- The part carries the foot plate of a leg brace between two ankle hinges, and stops the ankle: toes may rise 15° but not drop.
- Datum: the floor under the ankle axis, on the foot's centre plane.
- Hinges: axis 90 mm up, forks centred 54.2 mm to each side. Slot 7.2 mm wide, its floor 13.8 mm above the axis and 26 mm long fore and aft. Pivots turn in flanged bushes with a 10 mm press seat and 1 mm flanges.
- Foot plate: underside at 8 mm, 91.7 mm wide between the hinges. M5 threads are 35 mm to each side, 45 mm ahead of and 13 mm behind the axis. Nothing may stand above the plate.
- A 3 mm rubber tread goes underneath.
- The boot is 103 mm wide at the sole, between the uprights, and 86 mm at the height of the hinges.
- Load: 100 N·m at the ankle, half at each hinge, and a 100 kg wearer.
- Yearly need: 40.

One bent strip joins both hinges under the foot and leaves no weld in the load path. It is laser-cut from 4.76 mm 5052-H32, which takes the 90° bends at 6 mm inside radius; a harder alloy would crack there. With the 3 mm tread it just fits the 8 mm under the plate.

The base is 80 mm wide and holds both rows of screws. They are countersunk from below, so nothing enters the boot. The uprights stand 103.7 mm apart inside and taper over 70 mm to eyes of 12 mm radius.

The eye and two bush flanges make 6.76 mm in the 7.2 mm slot. Both eyes are reamed in one jig, so the pivots line up.

Each eye has two noses that meet the slot's floor, one at 0° and one at 15°. With 50 N·m at a mean arm of 8 mm, a nose takes 6.3 kN on 8 × 4.76 mm, or 164 MPa. Yield is typically near 195 MPa, but only 160 MPa is guaranteed, so as drawn a nose can yield at full load. Before the part is made, the eye radius must grow from 12 to 13 mm: each nose is then 9 mm wide at a mean arm of 8.5 mm and takes 5.9 kN, or 137 MPa. This stays the place to test.

The part in build123d (millimetres):

```python
"""Stirrup. The origin is in the middle of the base's thickness, 5.62 mm above the floor under the ankle axis; X runs to the side, Y up and Z to the front."""

import math
from build123d import *

sin, cos, tan = (lambda a, f=f: f(math.radians(a)) for f in (math.sin, math.cos, math.tan))
ANKLE_Z = 90
FLEXION = 105
TOES_UP = 15
BAR_W = 20
BAR_T = 4.76
M5_CLEAR = 5.5
FORK_T = 13
FORK_W = 26
SEAT_Z = FORK_T / 2 - BAR_T
SEAT_OFFSET = SEAT_Z + BAR_T / 2  # from the middle of a fork to the middle of the bar in its seat
FORK_FLOOR = FORK_W / 2 * tan(FLEXION - 90) + BAR_W / 2 / cos(FLEXION - 90)  # height of the slot's floor above the axis; the same fork serves the knee, which bends 105 degrees
EYE_R = 12
BUSH_SEAT = 10
DISC_T = 6.35
BODY_FLOOR = 4
BODY_GAP = 8.6
BODY_SEAT = 2
UPPER_X = 194
FOOT_X = 136
THIGH_X = UPPER_X - BAR_T
LOCK_X = THIGH_X + (BAR_T + DISC_T) / 2
SHANK_X = LOCK_X - BODY_GAP / 2 - BODY_FLOOR + BODY_SEAT - BAR_T / 2
STIRRUP_HALF = SHANK_X + SEAT_OFFSET - FOOT_X  # the ankle forks lie outside their bars, and leave 91 between the pivot heads
SOLE_T = 8
STIRRUP_FRONT = -56
STIRRUP_BACK = 24
STIRRUP_BEND = 6
FOOT_SCREWS, M5_SINK = [(x, y) for y in (STIRRUP_FRONT + 11, STIRRUP_BACK - 11) for x in (-35, 35)], 12.4
STIRRUP_R = STIRRUP_BEND + BAR_T / 2
STIRRUP_FLAT = STIRRUP_HALF - STIRRUP_R
STIRRUP_Z = SOLE_T - BAR_T / 2
STIRRUP = dict(steps=[STIRRUP_FLAT, (STIRRUP_R, 90), ANKLE_Z - STIRRUP_Z - STIRRUP_R], t=BAR_T, z=(-STIRRUP_BACK, -STIRRUP_FRONT), half=0, taper=70)
STIRRUP_SCREWS = [Pos(x, -BAR_T / 2, -y) * Rot(90, 0, 0) for x, y in FOOT_SCREWS]


def middle_line(steps):
    """The line that starts at the origin along +X and takes these steps."""
    at, way = Vector(), Vector(1, 0)
    with BuildLine() as line:
        for step in steps:
            edge = JernArc(at, way, *step) if isinstance(step, tuple) else Line(at, at + way * step)
            at, way = edge @ 1, edge % 1
    return line.line


def station(steps, s=math.inf):
    """The plane of a strip s along its middle line, or at its end: X across the strip (the strip's Z), Y onward, Z to the left."""
    at = Location()
    for step in steps:
        if isinstance(step, tuple):
            r = math.copysign(step[0], step[1])
            run = min(s, r * math.radians(step[1]))
            at *= Pos(0, r) * Rot(0, 0, math.degrees(run / r)) * Pos(0, -r)
        else:
            run = min(s, step)
            at *= Pos(run, 0)
        s -= run
    return Plane(at * Plane.ZX.location)


def flanks(z, taper):
    """What a strip loses on both edges where it narrows to an eye."""
    with BuildSketch() as wedges:
        for v in z:
            Polygon(*[(math.copysign(EYE_R, v), 0), (v, -taper), (v, 0)][::1 if v > 0 else -1], align=None)
    return wedges.sketch


def strip(steps, t, z, corner=0, holes=(), tip=None, taper=0, square_start=False):
    """Sheet of thickness t along the steps, from z[0] to z[1]; holes are (along, z, diameter); tip is an outline at its far end."""
    with BuildPart() as part:
        with BuildSketch(Plane.XY.offset(z[0])):
            trace(middle_line(steps).edges(), t)
        extrude(amount=z[1] - z[0], dir=(0, 0, 1))
        if corner:
            ends = [station(steps, 0)] * (not square_start) + [station(steps)] * (not tip)
            fillet([part.edges().sort_by(lambda e: (e.center() - end.from_local_coords((v, 0, 0))).length)[0] for end in ends for v in z], corner)
        if taper:
            with BuildSketch(station(steps)):
                add(flanks(z, taper))
            extrude(amount=t, both=True, mode=Mode.SUBTRACT)
        if tip:
            with BuildSketch(station(steps)):
                add(tip)
            extrude(amount=t / 2, both=True)
            with Locations(station(steps)):
                Cylinder(BUSH_SEAT / 2, t, mode=Mode.SUBTRACT)
        for s, v, d in holes:
            with Locations(station(steps, s).location * Pos(v, 0)):
                Cylinder(d / 2, t + 1, mode=Mode.SUBTRACT)
    return part.part


def cuff(steps, t, z, half, lean=0, middle_holes=(), **features):
    """Two mirrored strips that lean apart, on both sides of a flat middle with holes (x, z, diameter)."""
    wing = Rot(0, lean, 0) * Pos(half, 0) * strip(steps, t, z, square_start=True, **features)
    with BuildPart() as part:
        add([wing, wing.mirror(Plane.YZ)])
        if half:
            edge = [(half * cos(lean) + v * sin(lean), v * cos(lean) - half * sin(lean)) for v in z]
            with BuildSketch(Plane.XZ):
                Polygon(*edge, *((-x, v) for x, v in edge[::-1]), align=None)
                for x, v, d in middle_holes:
                    with Locations((x, v)):
                        Circle(d / 2, mode=Mode.SUBTRACT)
            extrude(amount=t / 2, both=True)
    return part.part


def eye(*stops):
    """The eye of a bar that hangs along -Y. Each stop is (side, angle): a nose that meets the fork's floor after that turn."""
    with BuildSketch() as outline:
        Circle(EYE_R)
        for side, angle in stops:
            nose = [(0, 0), (side * EYE_R, 0), (side * EYE_R, FORK_FLOOR), (side * 4, FORK_FLOOR), (0, EYE_R - 1)]
            Polygon(*nose[::side], align=None, rotation=-side * angle)
    return outline.sketch


def ankle_eye():
    return eye((1, TOES_UP), (-1, 0))


with BuildPart() as stirrup:
    add(cuff(**STIRRUP, tip=ankle_eye()))
    with Locations(*STIRRUP_SCREWS):
        CounterSinkHole(M5_CLEAR / 2, M5_SINK / 2, BAR_T, counter_sink_angle=90)

result = stirrup.part
```
